This tube joins the two end caps of a small air cylinder and is the running surface for its piston. Distances are from the tube's middle.

- The cap heads' inner faces lie at ±47 mm. Their 24.95 mm spigots reach inward.
- Each spigot has a half-round groove of 1.5 mm radius, centred at ±44.5 mm and reaching 0.8 mm inside the bore.
- O-rings at ±41 mm stand 25.6 mm across before entry.
- The piston seal needs a 25 mm bore and stands 25.8 mm across in its groove before entry.
- Proof pressure is 1.5 MPa. End blows pull with about 1.5 kN. Piston speed reaches 800 mm/s.
- Switches outside must sense a magnet in the piston.
- The outside is wiped with damp cloths. The cylinder is never reopened.
- 10,000 a year.

The wall must pass a magnetic field, resist damp and hold pressure, so I choose non-magnetic 304 tube. It is 26.5 mm outside with a 0.75 mm wall. Hoop stress at proof is 1.5 x 25 / (2 x 0.75) = 25 MPa. A 1.5 kN pull on 61 mm² of wall adds another 25 MPa lengthwise.

The tube is cut from drawn stock, faced to 94 mm, honed and polished. Since nobody reopens the cylinder, its ends are rolled into the spigot grooves after fitting. This needs no thread in the thin wall and no extra fasteners. The strength of the rolled bead needs a pull test.

Both seals enter through the tube's ends. The bore opens to 26.0 mm there, over a length of 1.1 mm, so the 25.8 mm piston seal meets a slope and not a sharp edge.

The part in FreeCAD (millimetres):

```python
"""Barrel. Honed stainless tube about its middle. Its ends are rolled into the caps after fitting."""

import FreeCAD as App
import Part
from FreeCAD import Vector
import math

BORE = 25
STROKE = 50
BODY_L = 76 + STROKE  # between the mounting shoulders
SEAL_LEAD = (0.5, 1.1)  # lead-in of a bore, wider than the fitted seal that enters it: radial, axial
BARREL_D = 26.5
BEAD_AT = 2.5  # rolled groove, from the cap
BEAD_R, BEAD_DEPTH = 1.5, 0.8  # half-round groove in the spigot
CAP_L = 16
BARREL_L = BODY_L - 2 * CAP_L
BARREL_WALL = (BARREL_D - BORE) / 2
BEAD_CENTRE = BORE / 2 - BEAD_DEPTH + BEAD_R
rolled = True


def at(r, z):
    return Vector(r, 0, z)


def arc(a, b, c):
    return Part.Arc(at(*a), at(*b), at(*c)).toShape()


def line(a, b):
    return Part.LineSegment(at(*a), at(*b)).toShape()


inner, outer, end = BORE / 2, BARREL_D / 2, BARREL_L / 2
bead = end - BEAD_AT
half = math.sqrt(BEAD_R**2 - (BEAD_R - BEAD_DEPTH) ** 2)
flank = at(inner, half) + at(BEAD_CENTRE - inner, -half) * (BARREL_WALL / BEAD_R)

if rolled:
    # the outside runs into the groove on an arc about the edge of the inner bead
    turn = math.atan2(half, BEAD_CENTRE - inner) / 2
    mid = at(inner + BARREL_WALL * math.cos(turn), half - BARREL_WALL * math.sin(turn))
    outside = [
        arc((outer, bead - half), (mid.x, bead - mid.z), (flank.x, bead - flank.z)),
        arc((flank.x, bead - flank.z), (outer - BEAD_DEPTH, bead), (flank.x, bead + flank.z)),
        arc((flank.x, bead + flank.z), (mid.x, bead + mid.z), (outer, bead + half)),
    ]
    inside = [arc((inner, bead + half), (inner - BEAD_DEPTH, bead), (inner, bead - half))]
else:
    outside = [line((outer, bead - half), (outer, bead + half))]
    inside = [line((inner, bead + half), (inner, bead - half))]

# one end of the profile, up the outside and down the bore
tip = [
    line((outer, bead + half), (outer, end)),
    line((outer, end), (inner + SEAL_LEAD[0], end)),
    line((inner + SEAL_LEAD[0], end), (inner, end - SEAL_LEAD[1])),
    line((inner, end - SEAL_LEAD[1]), (inner, bead + half)),
]
top = outside + tip + inside

# the other end, and the straight tube between them
bottom = [e.mirror(Vector(0, 0, 0), Vector(0, 0, 1)) for e in reversed(top)]
bore_line = line((inner, bead - half), (inner, half - bead))
outer_line = line((outer, half - bead), (outer, bead - half))

profile = Part.Face(Part.Wire(top + [bore_line] + bottom + [outer_line]))
barrel = profile.revolve(Vector(0, 0, 0), Vector(0, 0, 1), 360)

result = barrel
Part.show(result)
```
